Run round the end of a cut aluminium, copper or brass tube, this blade shaves the burr from the bore with 10 to 20 N and has to turn by itself to follow the curve. It swivels in a blind plastic bore, 3.45 mm across and 31 mm long, crossed 5.5 to 7.5 mm from its inner end by a window 6.6 mm wide, and the user must be able to replace it. Between uses it folds, at any swivel, into a slot whose back is 5 mm from the bore's axis and whose faces are 3.7 mm either side of it, opening to 5.5 mm from 46 to 56 mm beyond the bore's inner end; 10,000 are needed a year.

To follow the bore, the edge must trail behind the swivel axis like a castor. The rod is cranked out by 35° and bowed back by 60°, and the edge lies in the hollow of the bow, 2.4 mm off the axis. A 20 N cut then turns it with 48 N mm.

The bow reaches 4.5 mm from the axis, inside the 5 mm that the slot allows, and lies in its higher part. The shank is straight for 42.3 mm, so the bends stay clear of the bore.

It is 3.2 mm rod of tool steel O1, bent soft, then hardened. The inside radii, 6.4 and 3.4 mm, are no less than the rod's thickness, so it bends without cracking. The two 35° bevels are ground last.

A groove 6 mm from the end takes a small clip, fitted through the window.

The part in OpenSCAD (millimetres):

```openscad
// Deburring blade.

$fn = 96;

BLADE_D = 3.2;
SHANK_L = 42.3;
CRANK_R = 8;
CRANK = 35;
RISE_L = 1;
BOW_R = 5;
BOW = 60;  // the bow stows in the slot's nick at any swivel
TIP_L = 1;
EDGE_AT = 0.5;  // the edge is in the hollow of the bow and trails 2.4 off the shank's axis
BEVEL = 35;
BLADE_GROOVE_X = 6;
BLADE_GROOVE_D = 2.3;
BLADE_GROOVE_W = 0.8;

edge = BOW_R - EDGE_AT;
eps = 0.01;

// the centre of the blade's bow
module bow_place() {
    translate([SHANK_L, CRANK_R, 0])
        rotate(CRANK)
            translate([RISE_L, -CRANK_R - BOW_R, 0])
                children();
}

// A straight length of the rod along x.
module rod(length) {
    rotate([0, 90, 0])
        cylinder(d = BLADE_D, h = length);
}

// A bend of the rod about z, from the x axis on.
module bend(radius, turn) {
    rotate_extrude(angle = turn)
        translate([radius, 0])
            circle(d = BLADE_D);
}

module bent_rod() {
    rod(SHANK_L + eps);
    translate([SHANK_L, CRANK_R, 0])
        rotate(-90)
            bend(CRANK_R, CRANK);
    bow_place() {
        translate([-RISE_L - eps, BOW_R, 0])
            rod(RISE_L + 2 * eps);
        rotate(90 - BOW)
            bend(BOW_R, BOW);
        rotate(-BOW)
            translate([-eps, BOW_R, 0])
                rod(TIP_L + eps);
    }
}

module groove() {
    translate([BLADE_GROOVE_X, 0, 0])
        rotate([0, 90, 0])
            difference() {
                cylinder(r = BLADE_D, h = BLADE_GROOVE_W);
                translate([0, 0, -eps])
                    cylinder(d = BLADE_GROOVE_D, h = BLADE_GROOVE_W + 2 * eps);
            }
}

module bevels() {
    rotate_extrude()
        polygon([
            [edge, 0],
            [edge + 3, 3 * tan(BEVEL)],
            [0, 3],
            [0, -3],
            [edge + 3, -3 * tan(BEVEL)]
        ]);
}

module blade() {
    difference() {
        bent_rod();
        groove();
        bow_place() bevels();
    }
}

blade();
```
